A four-wheeled field robot has two side rails of 60 × 80 × 3 mm S355 tube, 80 mm high, with their inner faces 860 mm apart, and we need the member that ties them where the wheel arms meet them, 590 mm before and behind the machine's middle. One wheel can push up with 5.9 kN at 950 mm from the centre plane; at the rear position a lift actuator's bracket also pushes up at mid-span with 5.4 kN at most, while a tank or an equipment plate lies across rails and member, so their tops must be level. It works outdoors in mud and spray, and 80 are needed a year.

The wheel load sets the section. From the wheel to the member's end is 950 - 430 = 520 mm, so the end sees 5.9 kN × 0.52 m = 3.1 kN m if the rail's own twisting stiffness is ignored.

I use the rails' own tube, 60 × 80 × 3 mm in S355, with the 80 mm upright. Its section modulus is about 17.6 cm³, which gives 175 MPa, half the yield stress. The actuator's push at mid-span adds a separate case: 5.4 kN × 0.86 m / 4 = 1.2 kN m, or 66 MPa.

Sharing the section also makes top and bottom level with the rails, and leaves one tube size to stock for both. The piece is a plain 860 mm length with two square saw cuts and no holes. It is welded between the rails and powder coated with the frame, which keeps mud and spray off the steel.

The part in build123d (millimetres):

```python
"""Cross member."""

from math import radians, tan
from build123d import *

rivet_nuts = {6: (9, 11, 14, 8), 8: (11, 13, 17, 10)}  # countersunk: hole, head, length as set, thread
rail_x = 460
rail_tube = (60, 80, 3)
rail_in = rail_x - rail_tube[0] / 2
X, Y, Z = Vector(1, 0, 0), Vector(0, 1, 0), Vector(0, 0, 1)


def facing(at, normal, x=None):
    """A place whose z is normal."""
    normal = Vector(normal).normalized()
    return Plane(at, x_dir=x or (X if abs(normal.X) < 1e-6 else Z.cross(normal)), z_dir=normal).location


def nut_holes(face, spots, d, wall):
    """Countersunk holes for rivet nuts."""
    r, head = rivet_nuts[d][0] / 2, rivet_nuts[d][1] / 2
    add([face * Pos(*spot) * turned([(0, 0), (head, 0), (r, r - head), (r, -wall), (0, -wall)]) for spot in spots], mode=Mode.SUBTRACT)


def turned(profile):
    """The solid of (radius, z) points about z."""
    return Solid.revolve(Face(Wire.make_polygon([(r, 0, z) for r, z in profile])), 360, Axis.Z)


def tube_radius(section):
    return 2 * section[2]


def tube(section, length, start=0, end=0):
    """Rectangular tube along x from 0; start and end lean the cuts by that angle toward +x at the top."""
    w, h, wall = section
    with BuildSketch(Plane.YZ.offset(-h)) as profile:
        RectangleRounded(w, h, tube_radius(section))
        RectangleRounded(w - 2 * wall, h - 2 * wall, tube_radius(section) - wall, mode=Mode.SUBTRACT)
    extrude(profile.sketch, length + 2 * h)
    split(bisect_by=Plane((0, 0, 0), z_dir=(1, 0, -tan(radians(start)))), keep=Keep.TOP)
    split(bisect_by=Plane((length, 0, 0), z_dir=(1, 0, -tan(radians(end)))), keep=Keep.BOTTOM)


def flank_of(section, side=1):
    """The face toward +y or -y; its x is the tube's, its y points down on the +y side and up on the other."""
    return facing((0, side * section[0] / 2, 0), Y * side)


screw_xs = ()

with BuildPart() as member:
    tube(rail_tube, 2 * rail_in)
    if screw_xs:
        nut_holes(flank_of(rail_tube, -1), [(rail_in + x, 0) for x in screw_xs], 6, rail_tube[2])

result = member.part
```
